To top up a laboratory chiller, the user lifts a loose steel lid off its filling hole, often with wet fingers. The lid, 144 × 94 mm and 0.22 kg with its plastic pad, needs a grip along its length that two fingers can pass under, 35 mm wide and 20 mm thick together; two M4 × 12 screws come up through 6.5 mm of lid and pad, 47 mm either side of the middle, and the grip must stay within the lid's outline. It meets splashes of water and glycol, and 400 are wanted a year.

The grip carries almost nothing, so finger room decides its shape. At 400 a year I mill it from flat 6061-T6 aluminium bar, 10 mm wide, and polish it. It needs no mould and does not rust when splashed.

It is a bow 108 mm long and 25 mm high. The underside stands 22 mm over the lid in the middle and still 20.5 mm at the edges of two fingers. The bow is thinnest in the middle, at 3 mm. Lifting the lid bends it by 2.2 N × 86 / 4 = 47 N·mm, and 47 / 15 mm³ is about 3 MPa.

The inside corners have a 14 mm radius, so a stout cutter can run round them. Each foot is 8 mm wide and tapped M4, 8 mm deep. The screws enter 5.5 mm, so they pull tight before they reach the end of the thread.

The part in OpenSCAD (millimetres):

```openscad
// Handle. Drawn lying on its side, with its feet on y = 0.

$fn = 96;
eps = 0.01;

SIDES = [-1, 1];
HANDLE_L = 108;
HANDLE_H = 25;
HANDLE_W = 10;
HANDLE_TIP_H = 12;
HANDLE_BOW = 3;
HANDLE_X = 47;
HANDLE_FOOT = 8;
HANDLE_TAP = 8;
HANDLE_DRILL = 10;
HANDLE_FILLET = 14;
ARC_STEPS = 64;

inner = HANDLE_X - HANDLE_FOOT / 2;
outer = HANDLE_X + HANDLE_FOOT / 2;
tip = HANDLE_L / 2;

// Points of an arc from (-x, low) over (0, high) to (x, low).
function bow(x, low, high) =
    let (
        rise = high - low,
        r = (x * x + rise * rise) / (2 * rise),
        half = asin(x / r)
    )
    [for (i = [0 : ARC_STEPS])
        let (a = half * (2 * i / ARC_STEPS - 1))
        [r * sin(a), high - r + r * cos(a)]];

// The space under the grip, open at the feet, with rounded upper corners.
module opening() {
    offset(r = HANDLE_FILLET)
        offset(delta = -HANDLE_FILLET)
            polygon(concat(
                bow(inner, HANDLE_TIP_H + 1, HANDLE_H - HANDLE_BOW),
                [[inner, -2 * HANDLE_FILLET], [-inner, -2 * HANDLE_FILLET]]
            ));
}

module outline() {
    difference() {
        polygon(concat(
            bow(tip, HANDLE_TIP_H, HANDLE_H),
            [[outer, 0], [-outer, 0]]
        ));
        opening();
    }
}

module tapped_hole() {
    translate([0, 0, -eps]) {
        cylinder(r = 2, h = HANDLE_TAP + eps);
        cylinder(r = 1.65, h = HANDLE_DRILL + eps);
    }
}

module handle() {
    difference() {
        linear_extrude(height = HANDLE_W)
            outline();
        for (s = SIDES)  // tapped M4
            translate([s * HANDLE_X, 0, HANDLE_W / 2])
                rotate([-90, 0, 0])
                    tapped_hole();
    }
}

handle();
```
